Robot link between shoulder (J2) and elbow (J3), axes 260 mm apart. Origin: J2 on the inner face; depth runs outward.

- J2 flange: 75 mm, six M5 on 58 mm, two 8 mm pins; peak 180 N m.
- J3 flange: 65 mm, six M4 on 49 mm, two 6 mm pins; peak 70 N m. Both enter 2 mm. Counted from +x towards +z, the screws stand at 45, 90, 135, 225, 270 and 315°, the pins at 22.5 and 202.5°.
- Stop lugs enter 8 mm, outer radius 46.5. J2's meets a steel tab (8 thick, tip at radius 43, foot 36 x 12 at 72 mm towards J3, M3 threads 24 mm apart) with 4.5 kN. J3's, 48° long, swings its middle from 8° to 190° (counted from +x towards +z, which runs from J2 to J3) and needs 8 mm buffers 1° beyond.
- Lid: from 39 mm depth, 100 x 360, M3 screws at x = ±45.5, z = -45.5, 6, 130, 254, 305.5.
- Inside: 6 and 4.5 mm cables, an M4 earth screw.
- Zero marks: grooves 11 mm long, 2 wide and 1 deep, lengthwise in the inner face at x = 0, z = 65 and 199, to meet the neighbours' marks.

Twist 22 N m. Neighbours turn 3 mm away, but the shoulder's collar round J2, 95 mm in diameter, only 0.5 mm. 100 a year.

Two joints, two stops and a lid meet in one piece, and the joints' seats must stay parallel. I mill it from one block of 6061, as a channel 39 mm deep with 2.5 mm sides. The lid closes it into a box, which resists the twist.

The floor follows the load. It is 3 mm in the middle and 7 mm at the flanges. After the 2 mm recess, 5 mm remain for the pins: at J2 each carries at most 3.1 kN, or 78 MPa.

Around each joint a raised ring, 12.5 mm thick, holds the stop groove, 8.5 mm deep with 4 mm below it. J2's groove runs full circle. J3's is an arc with a buffer hole at each end.

The stop tab's foot lies in a close pocket, 0.15 mm free all round, so the walls take its force and two M3 screws only hold it in. Its tip has room to bend. Ten bosses along the sides take the lid's screws.

CAD program (FreeCAD, mm):

```python
"""Upper arm. J2 is the y axis; the inner face lies at y = -92, and depth runs from there towards -y."""

import math
import FreeCAD as App
import Part
from FreeCAD import Vector

EDGE, SEAM, LEAD = 2, 0.6, 0.5  # chamfers: outer edges, seams, lead-ins
GAP, RECESS = 3, 2  # air between two links; depth of a link's pilot recess
WALL, SKIN = 3, 2.5  # loaded walls; covers and lids
RIB_R = 4.5
POCKET_R = 6.5
J3_RANGE = (-22, 160)  # backward, the elbow's cover comes down on the shoulder; forward
OVERRUN, STOP_PLAY, STOP_FLOOR = 1, 0.5, 4  # degrees from the end of a range to its buffer; round a stop lug; under its groove
BUFFER_GRIP = 0.2
MARK = (11, 2, 1)  # zero marks: length, width and depth of a groove in both links of each joint
SH_Y = 89
SH_TOP = 206
J2_Z = 141
ARM_L, ARM_W, ARM_T, ARM_LID_T = 260, 100, 53, 14
ARM_SCREW_Z, LID_INSET = (-45.5, 6, 130, 254, 305.5), 4.5
ARM_PAD, ARM_PAD_L = 7, (68, 58)  # round J2 and J3
EARTH = (34, 60)
ARM_IN = -SH_Y - GAP
ARM_OUT = ARM_IN - ARM_T
ARM_SEAM = ARM_OUT + ARM_LID_T
EL_Z = 61
PINS = 8
LONG_PINS = (0, 4)
PIN_SLIP = 0.02

# A lug beside the reducer runs in a hidden groove of the driven link, between two buffers or both sides of a tab.
STOP_R = 43
STOP_BUFFER = 8  # its diameter, and the groove's width
STOP_REACH = 8  # of the lug into the groove
STOP_DEPTH = STOP_REACH + STOP_PLAY
STOP_PAD = STOP_DEPTH + STOP_FLOOR
STOP_RIB = (STOP_R - STOP_BUFFER / 2 - STOP_FLOOR, STOP_R + STOP_BUFFER / 2 + STOP_FLOOR)  # the radii of the rib that backs the groove
J3_MIDDLE, J3_HALF = 120, 24  # the lug's angle, and half its arc
J3_TRAVEL = (J3_RANGE[0] - 90, J3_RANGE[1] - 90)

TAB_TIP = 7
TAB_L = 23
TAB_FOOT = (36, 12)
TAB_R = 4.5
TAB_SCREW_X, TAB_SWING, TAB_PLAY = 12, 10, 0.15  # the slot round the tab's tip is 2 x TAB_SWING wide; TAB_PLAY is free all round its foot
TAB_Z = STOP_R + TAB_L + TAB_FOOT[1] / 2

PITCH = {3: 0.5, 4: 0.7, 5: 0.8, 6: 1}
CLEARANCE = {3: 3.4, 4: 4.5, 5: 5.5, 6: 6.6}
ARM_BOSSES = [(s * (ARM_W / 2 - LID_INSET), z) for s in (-1, 1) for z in ARM_SCREW_Z]
LID_SCREW_M, LID_SCREW_L, LID_SCREW_GRIP = 3, 16, ARM_LID_T - 3.5


def polar(z, radius, angle):
    """A point on the inner face, round a joint at height z."""
    a = math.radians(angle)
    return Vector(radius * math.cos(a), ARM_IN, z + radius * math.sin(a))


def drill(x, z, d, start, end):
    """A hole along y."""
    return Part.makeCylinder(d / 2, end - start, Vector(x, start, z), Vector(0, 1, 0))


def sink(x, z, mouth, d):
    """A countersink in the inner face."""
    return Part.makeCone(mouth / 2, d / 2, (mouth - d) / 2, Vector(x, ARM_IN, z), Vector(0, -1, 0))


def room(u0, u1, v0, v1, r, end, bosses=()):
    """A pocket from the seam to y = end with corners of radius r, also round its bosses (x, z, radius)."""
    corners = [(u0 + r, v0 + r), (u1 - r, v0 + r), (u1 - r, v1 - r), (u0 + r, v1 - r), (u0 + r, v0 + r)]
    outline = Part.Face(Part.makePolygon([Vector(u, ARM_SEAM, v) for u, v in corners]))
    middle = Vector((u0 + u1) / 2, ARM_SEAM, (v0 + v1) / 2)
    discs = []
    for u, v, radius in bosses:
        centre = Vector(u, ARM_SEAM, v)
        circle = Part.Circle(centre, Vector(0, 1, 0), radius + r)
        circle.XAxis = centre - middle  # starts outside the pocket, so that its arcs stay whole
        discs.append(Part.Face(Part.Wire(circle.toShape())))
    if discs:
        outline = max(outline.cut(discs).Faces, key=lambda f: f.Area)
    return outline.makeOffset2D(r).extrude(Vector(0, end - ARM_SEAM, 0))


def bosses_at(points, radius):
    return [(u, v, radius) for u, v in points]


def driven_seat(z, hub, link_m, link_pcd, pin):
    """Sits on a reducer's flange: pilot recess, screw holes, and holes for the two long pins."""
    floor = ARM_IN - ARM_PAD
    holes = [drill(0, z, hub, ARM_IN - RECESS, ARM_IN), sink(0, z, hub + 2 * LEAD, hub)]
    for angle in (45, 90, 135, 225, 270, 315):
        p = polar(z, link_pcd / 2, angle)
        holes.append(drill(p.x, p.z, CLEARANCE[link_m], floor, ARM_IN))
    for k in LONG_PINS:
        p = polar(z, link_pcd / 2, (k + 0.5) * 360 / PINS)
        holes.append(drill(p.x, p.z, pin + PIN_SLIP, floor, ARM_IN))
    return holes


def zero_mark(z):
    r = MARK[1] / 2
    low, high = z - MARK[0] / 2 + r, z + MARK[0] / 2 - r
    a, b = Vector(r, ARM_IN, low), Vector(r, ARM_IN, high)
    c, d = Vector(-r, ARM_IN, high), Vector(-r, ARM_IN, low)
    groove = Part.Wire([
        Part.LineSegment(a, b).toShape(),
        Part.Arc(b, Vector(0, ARM_IN, high + r), c).toShape(),
        Part.LineSegment(c, d).toShape(),
        Part.Arc(d, Vector(0, ARM_IN, low - r), a).toShape(),
    ])
    return Part.Face(groove).extrude(Vector(0, -MARK[2], 0))


def stop_groove(z, start, end):
    """An arc-shaped groove with round ends, and the seats of its two buffers."""
    inner, outer = STOP_R - STOP_BUFFER / 2, STOP_R + STOP_BUFFER / 2
    middle = (start + end) / 2
    centre = Vector(0, ARM_IN, z)
    start_tip = polar(z, STOP_R, start) + (polar(z, STOP_BUFFER / 2, start - 90) - centre)
    end_tip = polar(z, STOP_R, end) + (polar(z, STOP_BUFFER / 2, end + 90) - centre)
    groove = Part.Wire([
        Part.Arc(polar(z, outer, start), polar(z, outer, middle), polar(z, outer, end)).toShape(),
        Part.Arc(polar(z, outer, end), end_tip, polar(z, inner, end)).toShape(),
        Part.Arc(polar(z, inner, end), polar(z, inner, middle), polar(z, inner, start)).toShape(),
        Part.Arc(polar(z, inner, start), start_tip, polar(z, outer, start)).toShape(),
    ])
    cuts = [Part.Face(groove).extrude(Vector(0, -STOP_DEPTH, 0))]
    for angle in (start, end):
        p = polar(z, STOP_R, angle)
        cuts.append(drill(p.x, p.z, STOP_BUFFER - BUFFER_GRIP, ARM_IN - STOP_PAD, ARM_IN))
    return cuts


def skin(x0, x1, y0, y1, z0, z1):
    """The outside of a link: a box with all twelve edges chamfered."""
    block = Part.makeBox(x1 - x0, y1 - y0, z1 - z0, Vector(x0, y0, z0))
    body = block
    for axis in (Vector(1, 0, 0), Vector(0, 1, 0), Vector(0, 0, 1)):
        edges = [e for e in block.Edges if abs((e.Vertexes[1].Point - e.Vertexes[0].Point).dot(axis)) > 1]
        body = body.common(block.makeChamfer(EDGE, edges))
    return body


ARM_SKIN = (-ARM_W / 2, ARM_W / 2, ARM_OUT, ARM_IN, -ARM_W / 2, ARM_L + ARM_W / 2)
ARM_INSIDE = (SKIN - ARM_W / 2, ARM_W / 2 - SKIN, SKIN - ARM_W / 2, ARM_L + ARM_W / 2 - SKIN)

bosses = bosses_at(ARM_BOSSES, RIB_R)
block = bosses_at([(k * TAB_SCREW_X, TAB_Z) for k in (-1, 0, 1)], 11) + [(0, STOP_R + TAB_L / 2, TAB_SWING + 6)]
foot_x, foot_z = (size / 2 + TAB_PLAY for size in TAB_FOOT)

arm = skin(*ARM_SKIN).common(Part.makeBox(1000, ARM_IN - ARM_SEAM, 1000, Vector(-500, ARM_SEAM, -500))).removeSplitter()
# Breaks the outline of the face that meets the lid.
arm = arm.makeChamfer(SEAM, [e for e in arm.Edges if abs(e.CenterOfMass.y - ARM_SEAM) < 1e-4])

cuts = [
    room(*ARM_INSIDE, POCKET_R, ARM_IN - STOP_PAD, bosses),
    room(*ARM_INSIDE[:2], 0, ARM_L, POCKET_R, ARM_IN - ARM_PAD, bosses + block + [(0, z, STOP_RIB[1]) for z in (0, ARM_L)]),
    room(*ARM_INSIDE[:2], ARM_PAD_L[0], ARM_L - ARM_PAD_L[1], POCKET_R, ARM_IN - WALL, bosses + block),
]
for z in (0, ARM_L):
    cuts.append(drill(0, z, 2 * STOP_RIB[0], ARM_IN - STOP_PAD, ARM_IN - ARM_PAD))
cuts += driven_seat(0, hub=75, link_m=5, link_pcd=58, pin=8)
cuts += driven_seat(ARM_L, hub=65, link_m=4, link_pcd=49, pin=6)

beyond = J3_HALF + OVERRUN + math.degrees(math.asin(STOP_BUFFER / 2 / STOP_R))
cuts += stop_groove(ARM_L, J3_MIDDLE + J3_TRAVEL[0] - beyond, J3_MIDDLE + J3_TRAVEL[1] + beyond)
ring = drill(0, 0, 2 * STOP_R + STOP_BUFFER, ARM_IN - STOP_DEPTH, ARM_IN)
cuts.append(ring.cut(drill(0, 0, 2 * STOP_R - STOP_BUFFER, ARM_IN - STOP_DEPTH, ARM_IN)))

cuts.append(room(-TAB_SWING, TAB_SWING, STOP_R - TAB_TIP / 2 - 1, TAB_Z, TAB_R, ARM_IN - WALL))
cuts.append(room(-foot_x, foot_x, TAB_Z - foot_z, TAB_Z + foot_z, TAB_R, ARM_IN - WALL))
for s in (-1, 1):
    cuts.append(drill(s * TAB_SCREW_X, TAB_Z, CLEARANCE[3], ARM_IN - WALL, ARM_IN))
    cuts.append(sink(s * TAB_SCREW_X, TAB_Z, 2.24 * 3, CLEARANCE[3]))
cuts.append(drill(*EARTH, 4, ARM_IN - ARM_PAD, ARM_IN))

thread = LID_SCREW_L - LID_SCREW_GRIP + 1.5 * PITCH[LID_SCREW_M]
for x, z in ARM_BOSSES:
    cuts.append(drill(x, z, LID_SCREW_M, ARM_SEAM, ARM_SEAM + thread))
    cuts.append(drill(x, z, LID_SCREW_M - PITCH[LID_SCREW_M], ARM_SEAM, ARM_SEAM + thread + 2 * PITCH[LID_SCREW_M]))
cuts.append(zero_mark(SH_TOP - J2_Z))
cuts.append(zero_mark(ARM_L - EL_Z))

for tool in cuts:
    arm = arm.cut(tool)

result = arm.removeSplitter()
Part.show(result)
```
